- Datum: x from the middle of a screwdriving head, f forward from its mounting plate, z above the bench.
- Job: cover the free run of the lifting belt, so that a finger or a hanging sensor lead can't touch it.
- Belt run: back at x −23.4, edges at f 6.5 and 21.5; the wheels' flanges let it wander 0.5 forward or back. Idler flange up to z 405.5, pulley flange from z 671.
- Tensioner plate: edge at x −26, up to f 4.5.
- Moving slide: back face at f 24; its top edge rises to z 648.
- Screw heads on the belt's other run travel past at x −17.5, f 22 to 27.
- Plate: left edge at x −42.1; M3 threads at x −34.5, z 445 and 595.
- No load but a touch; indoor air.
- One per machine, 200 a year.

Between the belt's edge and the back of the slide there are 2.5 mm, and the guard has to live in that gap. Sheet of 1 mm leaves 1 to the belt and 0.5 to the slide. With 1.5 mm sheet only 1 mm would be left for both. A top in the middle of the gap, 0.7 from the belt, wouldn't do: a belt that runs against its front flanges has its edge at f 22, and then only 0.2 would be left, which two bends can't be trusted to hold. So the top lies 0.3 further forward, at f 22.5 to 23.5: that leaves 0.5 to such a belt and 0.5 to the slide, and still 0.2 to either with the bends held to ±0.3.

The section is a Z of DC01, laser-cut and bent twice. Its foot lies on the plate and takes the two screws. The wall stands at x −27, 1 mm outside the tensioner and 3.6 from the belt's back. The top turns inward over the belt and stops at x −19.7, so that the passing screw heads keep 2.2 mm. The belt's toothed side stays open: from the top's edge to the teeth of the other run, at x −5, there are 14.7 mm, and a fingertip gets in there and reaches the free run's teeth, so on this side the guard misses its job. A top wide enough to close that would meet the screw heads, and a lip turned back beside the teeth would make a channel 7 wide and 17 deep, which no common bending punch fits into. So a label on the head must warn to switch off before reaching in, and the lead engineer must decide whether that is enough, or a light curtain has to keep hands out of the running machine. The sensor lead fits in there too, and neither label nor curtain stops it, so it must be tied to hang clear of the open side over the slide's whole travel.

It starts at z 409, just above the idler, and ends at 668, which is 3 short of the pulley's flange. If it ended at 650, level with the slide's highest position, the belt's last 21 mm below the pulley would stay open, and there a finger or the lead could be drawn into the wheel. Zinc is finish enough here, and thin enough not to eat the gaps.

The part in OpenSCAD (millimetres):

```openscad
/*
Z guard. Covers the back and front edge of the belt's free run; the other run stays open.

x and z are the brief's; y runs to the rear, with the plate's face at y 362, so f = 362 - y.
*/

$fn = 96;
eps = 0.01;

Z_PLATE_Y = 362;
Z_DRIVE_X = -13;
CLEAR_3 = 3.4;

Z_GUARD_T = 1;
Z_GUARD_Z = [409, 668];
Z_GUARD_SCREWS = [[-34.5, 445], [-34.5, 595]];

t = Z_GUARD_T;
x = Z_DRIVE_X;
foot = x - 27;
wall = x - 14;
edge = x - 6.7;
roof = Z_PLATE_Y - 22.5;  // the roof's height is held to 0.3 either way

// Centres of the two bends, each with radius t inside and 2 * t outside
foot_bend = [wall - 2 * t, Z_PLATE_Y - 2 * t];
roof_bend = [wall + t, roof + t];

function arc(centre, r, from, to, steps = $fn / 4) =
    [for (i = [0 : steps])
        let (a = from + (to - from) * i / steps)
        centre + r * [cos(a), sin(a)]];

module profile() {
    polygon(concat(
        [[foot, Z_PLATE_Y], [foot, Z_PLATE_Y - t]],
        arc(foot_bend, t, 90, 0),
        arc(roof_bend, 2 * t, 180, 270),
        [[edge, roof - t], [edge, roof]],
        arc(roof_bend, t, 270, 180),
        arc(foot_bend, 2 * t, 0, 90)
    ));
}

difference() {
    translate([0, 0, Z_GUARD_Z[0]])
        linear_extrude(height = Z_GUARD_Z[1] - Z_GUARD_Z[0])
            profile();

    for (s = Z_GUARD_SCREWS)
        translate([s[0], Z_PLATE_Y + eps, s[1]])
            rotate([90, 0, 0])
                cylinder(d = CLEAR_3, h = t + 2 * eps);
}
```
